The front half of a tilting camera ball protects four instruments from rain and spray; 40 are built a year. Datum is the ball's centre, with x along the tilt axis and z up. The yoke leaves a sphere of 122.5 mm radius, cut flat at x = ±89.5. Four bought panes, 2 mm thick, belong in front of the lenses: 83 mm round at (-17, 50); 35 mm round at (51, 37); 53 mm round with a flat 9.5 mm from its centre towards +x, at (-43, -30); and 89 mm round cut to 55 mm high, at (24, -29). The first lens ends 62 mm ahead of the centre, the others at 79 or 80. Hubs 64 mm square fill the sides from x = 51 to 88, each with an M3 thread 32 mm ahead at (±78, 16). The rear half offers M3 threads at the middle plane at (±78, -64), (0, -98) and (0, 108).

A thin shell with four different window frames would need a costly mould, so at 40 a year I sinter it in PA12. The sphere has a 121 mm radius, flat sides at 88 mm and a 3 mm skin, which leaves 1.5 mm to the yoke.

Each pane is bonded in from behind against a lip that it overlaps by 1.5 mm, inside a collar that grows from the skin. Three panes sit 84 mm ahead of the centre. The large round one sits at 66 mm: its upper edge is so high on the sphere that at 84 mm it would stick out, since the surface there is only 77 mm ahead.

Square openings in the sides, 64.4 mm wide, fit round the hubs. Six screws go into deep 6.4 mm wells in 11 mm bosses, with 4 or 5 mm of material under their heads. Rain would creep in at the seam between the halves, through the 0.2 mm gaps round the hubs and past the screws, so seam and gaps get a bead of peelable sealant, and each screw a dab under its head; neither is drawn. The outside is painted white, the inside black against stray light.

The part in build123d (millimetres):

```python
"""Ball front. The origin is the ball's centre, and ahead is -y."""

import math
from build123d import *

CLEAR = {2.5: 2.9, 3: 3.4, 4: 4.5, 5: 5.5, 6: 6.6, 8: 9}
BALL_R, BALL_HALF, SHELL_T = 121, 88, 3
HUB_W = 64
SHELL_SCREW = (78, 16)
SEAM_SCREWS = [(-78, -64), (78, -64), (0, -98), (0, 108)]
THERMAL, THERMAL_WINDOW, THERMAL_GLASS = (-17, 50), 80, 66
LASER, LASER_WINDOW = (51, 37), 32
FINDER, FINDER_WINDOW = (-43, -30), (50, 8)  # diameter; its flat from the centre
ZOOM, ZOOM_WINDOW = (24, -29), (86, 52)
GLASS_Y, GLASS_T = 84, 2
TRIM_SEAT = 110
TRIM_ANGLE = -27
DOWN = (Align.CENTER, Align.CENTER, Align.MAX)


def facing(point, way):
    """A place whose z points along way."""
    return Plane(point, z_dir=way).location


def on_top(points, z):
    return [Pos(x, y, z) for x, y in points]


def polar(r, angle):
    return r * math.cos(math.radians(angle)), r * math.sin(math.radians(angle))


def ring(r, count, start=0):
    return [polar(r, start + 360 * k / count) for k in range(count)]


def drilled(places, d, depth):
    with Locations(*places):
        Cylinder(d / 2, depth, align=DOWN, mode=Mode.SUBTRACT)


def ball(r, half):
    """A sphere with two flat sides across x."""
    edge = math.sqrt(r * r - half * half)
    arc = Edge.make_three_point_arc((-half, edge), (0, r), (half, edge))
    sides = Wire.make_polygon([(half, edge), (half, 0), (-half, 0), (-half, edge)], close=False)
    return Solid.revolve(Face(Wire([arc, *sides.edges()])), 360, Axis.X)


def window(kind, grow):
    """A window's outline about its own centre: thermal, laser, finder or zoom."""
    with BuildSketch() as shape:
        Circle({"thermal": THERMAL_WINDOW, "laser": LASER_WINDOW, "finder": FINDER_WINDOW[0], "zoom": ZOOM_WINDOW[0]}[kind] / 2 + grow)
        if kind == "finder":
            with Locations((FINDER_WINDOW[1] + grow, 0)):
                Rectangle(60, 60, align=(Align.MIN, Align.CENTER), mode=Mode.SUBTRACT)
        if kind == "zoom":
            Rectangle(100, ZOOM_WINDOW[1] + 2 * grow, mode=Mode.INTERSECT)
        if kind in ("finder", "zoom"):
            fillet(shape.vertices(), 4 + grow)
    return shape.sketch


WINDOWS = {"thermal": (THERMAL, THERMAL_GLASS), "laser": (LASER, GLASS_Y), "finder": (FINDER, GLASS_Y), "zoom": (ZOOM, GLASS_Y)}
TRIM = Rot(TRIM_ANGLE, 0, 0) * facing((0, TRIM_SEAT, 0), (0, -1, 0))  # z points at the ball's centre
TRIM_SCREWS = ring(10, 2)
BALL_INSERTS = [facing((x, 0, z), (0, -1, 0)) for x, z in SEAM_SCREWS] + [TRIM * place for place in on_top(TRIM_SCREWS, 0)]
side = -1  # the front half; the else branches below are for the rear one

plane = lambda y: Plane.XZ.offset(-side * y)
look = lambda points, y: [facing((x, side * y, z), (0, side, 0)) for x, z in points]
to_hubs = [(s * SHELL_SCREW[0], SHELL_SCREW[1]) for s in (-1, 1)]
with BuildPart() as room:
    add(ball(BALL_R - SHELL_T, BALL_HALF - SHELL_T))
    drilled(look(to_hubs, BALL_R), 11, BALL_R - HUB_W / 2)
    drilled(look(SEAM_SCREWS, BALL_R), 11, BALL_R + 1)
    if side < 0:
        for kind, (at, y) in WINDOWS.items():
            extrude(plane(y - 1) * Pos(*at) * window(kind, 3.5), 60, mode=Mode.SUBTRACT)
    else:
        drilled([TRIM], 34, BALL_R - TRIM_SEAT)  # leaves a seat for the rear half's balance weight
with BuildPart() as part:
    add(ball(BALL_R, BALL_HALF))
    add(room.part, mode=Mode.SUBTRACT)
    split(bisect_by=Plane.XZ, keep=Keep.TOP if side < 0 else Keep.BOTTOM)
    with Locations(*[(s * (BALL_HALF - SHELL_T / 2), 0, 0) for s in (-1, 1)]):
        Box(SHELL_T + 0.4, HUB_W + 0.4, HUB_W + 0.4, mode=Mode.SUBTRACT)
    drilled(look(to_hubs, BALL_R), 6.4, BALL_R - HUB_W / 2 - 4)
    drilled(look(to_hubs, HUB_W / 2 + 4), CLEAR[3], 4)
    if side < 0:
        drilled(look(SEAM_SCREWS, BALL_R), 6.4, BALL_R - 5)
        drilled(look(SEAM_SCREWS, 5), CLEAR[3], 5)
        for kind, (at, y) in WINDOWS.items():
            extrude(plane(y) * Pos(*at) * window(kind, 0), 60, mode=Mode.SUBTRACT)
            extrude(plane(y - 1) * Pos(*at) * window(kind, 1.9), GLASS_T + 1, mode=Mode.SUBTRACT)  # the glass is bonded in from behind
    else:
        drilled(BALL_INSERTS, 4, 8)  # for heat-set inserts

result = part.part
```
